Five soldered pin ends point at the floor of a motor's painted aluminium rear cap, only 0.5 mm away. Paint alone isn't trusted as insulation at 36 V. Design what goes between.

- The pins stand 12.3 mm from the motor's axis, at 23°, 90°, 157°, 239° and 301°.
- The floor is a flat ring. Inside, it ends at a hub of 9.0 mm radius. Outside, it ends at an octagon 12.5 mm from the axis to its flats and 13.1 mm to its diagonals. Both have a 0.4 mm radius at the foot.
- At 90° the outer wall is open over 16 mm, and the floor runs on outward there.
- At least 0.25 mm of air must remain over the pin ends.
- It goes in before anything else, with the cap lying open side up, and must stay put when the cap is later turned over.

There is 0.5 mm to share between insulation and air. Self-adhesive polyester film 0.2 mm thick leaves 0.3 mm, and it sticks to the floor, so it needs no fastening and can't drop when the cap is turned over. It is cut on a steel-rule die.

The outline follows the floor: an octagon 12.25 mm to its flats and 12.85 mm to its diagonals, with a hole of 9.25 mm radius. That is about 0.25 mm clear of the walls all round, so the film drops in easily and its edges barely ride up the radii at the foot.

Four of the pins fall well inside that shape. The fifth, at 90°, stands at 12.3 mm, just beyond the flat. There the ring has a tab 9 mm wide, which reaches out to 13.6 mm through the open wall and covers that joint too. Outer corners are rounded to 0.5 mm.

The part in build123d (millimetres):

```python
"""Insulating ring."""

import math
from build123d import *

FILM, FILM_HOLE_R, FILM_T = (12.25, 12.85), 9.25, 0.2
FILM_TAB_W, FILM_TAB_TOP, FILM_R = 9, 13.6, 0.5


def film_corners():
    """An octagon, with a tab that lies in the rear cap's notch."""
    flat, diagonal = FILM
    cut = diagonal * math.sqrt(2) - flat
    side = [(cut, -flat), (flat, -cut), (flat, cut), (cut, flat), (FILM_TAB_W / 2, flat), (FILM_TAB_W / 2, FILM_TAB_TOP)]
    return [*side, *[(-x, y) for x, y in reversed(side)]]


with BuildPart() as film:
    with BuildSketch() as outline:
        Polygon(*film_corners(), align=None)
        fillet(outline.vertices(), FILM_R)
        Circle(FILM_HOLE_R, mode=Mode.SUBTRACT)
    extrude(amount=FILM_T)

result = film.part
```
